A power cabinet is closed at the back by two doors that meet in the middle. This is the left one, and cooling air leaves through it.

Datum: the cabinet's centre plane (x outward), the frame's rear face (y backward), the floor (z).

- Hinge pins of 6 mm stand at x 290, y 13, on brackets 10 mm wide and 5 mm thick with their tops at z 430 and 1,660. Lugs inside the door rest on them over 1.6 mm washers.
- The door opens 180° and lifts off by 16 mm.
- A key lock, 19 mm with flats 16 mm apart, sits at x 30, z 1,060. Its cam needs the outer face at y 20.
- Stay 3 mm off the frame and 1.5 mm off the centre plane, within x 300 and z 72 to 1,995.
- About 320 m³/h passes out; a 12.5 mm ball must not pass in.
- 0 to 40 °C, indoors. 800 a year.

Air has to leave over the whole height while a 12.5 mm ball stays out, so the sheet carries 256 slots of 10 × 105 mm. They open 256 × 10 × 105 = 0.27 m². At 320 m³/h, spread evenly, the air passes at 320 / 3,600 / 0.27 = 0.33 m/s.

Those slots have about 59 m of edge. A turret punch makes them with repeated hits where a laser would trace every one, and at 800 a year no die of this length would pay.

The door is 1.5 mm steel, folded to a pan 17 mm deep on all four sides. The flanges stiffen the slotted sheet and end 3 mm short of the frame. The slots stop well short of the lock's hole, which has flats so that the lock can't turn in it.

At each hinge the edge is notched 13 mm wide and 23.6 mm high. Most of that lies below the bracket's top, because the bracket travels down the notch as the door is lifted off. Powder coating protects the steel.

Alone, the notches would let the ball in: under each bracket they leave an opening 17 mm high and 18.5 mm deep, and a 12.5 mm ball passes. So each notch has an angle of 1.5 mm steel, 15 mm deep, welded inside the sheet. One leg closes the notch's inner side up to the bracket's top, 2 mm clear of the bracket, and the other runs under the notch to the flange. Both end 3.5 mm short of the frame, which is the widest gap left, and the ball stays out.

The notches are 13 mm wide so that at 180° their edge clears the bracket by 1 mm. At 12 mm it would touch the bracket, and the coating would stop the door about a degree short.

The model is in CadQuery:

```python
"""Left rear door.

The origin is on the hinged edge, the outer face and the lower edge: x 297, y 20, z 78 from the cabinet's datum.
Here x runs from the hinged edge toward the centre plane.
"""

import cadquery as cq

DEPTH = 996
HEIGHT = 1995
DOOR_Z, DOOR_T, DOOR_BEND, DOOR_GAP, DOOR_X = 78, 1.5, 3, 3, 297
DOOR_H = HEIGHT - DOOR_Z
HINGE_X = 290
HINGE_Z = (430, 1660)
HINGE_T = 5
HINGE_W = 10
HINGE_WASHER = 1.6
HINGE_LIFT = 16
HINGE_PLAY = 1  # between notch and bracket, with the door open at 180 degrees
ANGLE_PLAY, ANGLE_D = 2, 15  # the notch's angle: its gap to the bracket, and its depth
REAR_DOOR_Y, REAR_DOOR_IN = 1016, 1.5
REAR_LOCK_X, REAR_LOCK_Z = 30, 1060

deep = REAR_DOOR_Y - DEPTH - DOOR_GAP
width = DOOR_X - REAR_DOOR_IN
notch = DOOR_T + DOOR_BEND


def folded(plane, w):
    """Section of bent sheet."""
    return (
        plane.moveTo(0, -deep)
        .lineTo(0, -notch)
        .tangentArcPoint((notch, 0), relative=False)
        .lineTo(w - notch, 0)
        .tangentArcPoint((w, -notch), relative=False)
        .lineTo(w, -deep)
        .lineTo(w - DOOR_T, -deep)
        .lineTo(w - DOOR_T, -notch)
        .tangentArcPoint((w - notch, -DOOR_T), relative=False)
        .lineTo(notch, -DOOR_T)
        .tangentArcPoint((DOOR_T, -notch), relative=False)
        .lineTo(DOOR_T, -deep)
        .close()
    )


# A sheet with flanges and notched corners
door = folded(cq.Workplane("XY", origin=(0, 0, notch)), width).extrude(DOOR_H - 2 * notch)
door = door.union(
    folded(cq.Workplane("ZY", origin=(notch, 0, 0)), DOOR_H).extrude(-(width - 2 * notch))
)

# Hinge notches
side = DOOR_X - HINGE_X + HINGE_W / 2  # of the bracket
drop = HINGE_T + HINGE_LIFT + 1
hinge_notch = cq.Workplane("XY").box(
    side + HINGE_PLAY,
    deep,
    drop + HINGE_WASHER,
    centered=False,
)

# Angle that closes a notch from inside; one corner is cut off to clear the door's bend
leg = side + ANGLE_PLAY
hinge_angle = (
    cq.Workplane("XZ", origin=(0, -DOOR_T, 0))
    .moveTo(DOOR_T, -DOOR_T)
    .lineTo(leg - DOOR_T, -DOOR_T)
    .tangentArcPoint((leg, 0), relative=False)
    .lineTo(leg, drop)
    .lineTo(leg + DOOR_T, drop)
    .lineTo(leg + DOOR_T, 0)
    .tangentArcPoint((leg - DOOR_T, -2 * DOOR_T), relative=False)
    .lineTo(DOOR_T, -2 * DOOR_T)
    .close()
    .extrude(ANGLE_D)
    .edges("|Z and <X and >Y")
    .chamfer(notch)
)
for z in HINGE_Z:
    foot = z - DOOR_Z - drop
    door = door.cut(hinge_notch.translate((0, -deep, foot)))
    door = door.union(hinge_angle.translate((0, 0, foot)))

# Lock hole
lock = (
    cq.Workplane("XZ")
    .circle(19.2 / 2)
    .extrude(DOOR_T)
    .intersect(cq.Workplane("XY").box(16.2, 4 * DOOR_T, 20))
)
door = door.cut(lock.translate((DOOR_X - REAR_LOCK_X, 0, REAR_LOCK_Z - DOOR_Z)))

# Vents
vents = (
    cq.Workplane("XZ", origin=(135, 0, DOOR_H / 2))
    .rarray(13.5, 114, 16, 16)
    .rect(10, 105)
    .extrude(DOOR_T)
)
door = door.cut(vents)

result = door
```
